In a tall cabinet door this flat slider links the lock to two latch tongues below it, and rises 20 mm to open; there are two doors per cabinet, so 600 a year. Taking the lock's spindle as zero, with the door locked, the lock's crank drives a 4 mm pin fixed in the slider 10 mm to the right and 10 mm down; guides with 7 mm bosses sit on the centre line 384 and 811 mm down, and the tongues' feet, 18 mm wide, are welded on about 308 and 735 mm down. The slider must pass the spindle's 10 mm shaft and a lock case that reaches 9 mm to each side from 34 to 178 mm down; locking pushes it down with up to 60 N, and the lock's own stops, not the guides, must end the stroke.

The guides want a straight bar on the centre line, but the lock's case is in the way. So the bar, 14 mm wide, shifts aside above 240 mm into a 9 mm link that passes the case with 1 mm to spare and the shaft with 0.5 mm. The pin's hole is 4.1 mm.

Locking pushes the slider, so it could buckle. Between the pin and the first guide, 374 mm, a 9 x 4 mm strip holds about 710 N. At 2 mm thick that falls to 89 N, too near 60. The link's offset adds 60 N × 14.5 mm over 54 mm³, or 16 N/mm².

Each guide slot is 29 x 7.6 mm: a 7 mm boss, 20 mm of stroke and 1 mm spare at each end, so the lock stops first. It is laser-cut from 4 mm galvanised steel and stays flat.

The part in CadQuery (millimetres):

```python
"""Lower lock rod. Its link passes beside the lock's case."""

from math import copysign
import cadquery as cq

HINGE_Z = (937, 1364, 1918, 2341)
ROD_T = 4
ROD_W = 14
ROD_END = 35
GUIDE_OFFSET = 40
LOCK_Z = 1708
CASE_W = 18
THROW = 10
ROD_PIN = 4
LINK = (5.5, 17)
GUIDE_D = 7
STROKE = 2 * THROW
GUIDE_Z = [z + copysign(GUIDE_OFFSET, z - LOCK_Z) for z in HINGE_Z]


def lock_rod(up, link):
    """Drawn locked. The link is its offset end, from the near edge of its straight run round the crank pin to the far edge."""
    guides = [z - LOCK_Z for z in GUIDE_Z if (z - LOCK_Z) * up > 0]
    end = up * (max(map(abs, guides)) + ROD_END)
    bar = (
        cq.Workplane("XZ")
        .polyline([*link, (up * -ROD_W / 2, end), (up * ROD_W / 2, end)])
        .close()
        .extrude(ROD_T / 2, both=True)
        .edges("|Y")
        .fillet(2)
    )
    pin_hole = (
        cq.Workplane("XZ")
        .center(-up * THROW, up * THROW)
        .circle(ROD_PIN / 2 + 0.05)
        .extrude(ROD_T, both=True)
    )
    slots = (
        cq.Workplane("XZ")
        .pushPoints([(0, z + up * STROKE / 2) for z in guides])
        .slot2D(STROKE + GUIDE_D + 2, GUIDE_D + 0.6, 90)  # longer than the stroke, so that the lock's own stops take the hand's force
        .extrude(ROD_T, both=True)
    )
    return bar.cut(pin_hole).cut(slots)


near, x, side, z = LINK[0], ROD_W / 2, CASE_W / 2 + 1, -240

result = lock_rod(-1, [(-x, z - 8), (side, z), (side, -28), (near, -20), (near, -4), (side + 9, -4), (side + 9, z - 10), (x, z - 18)])
```
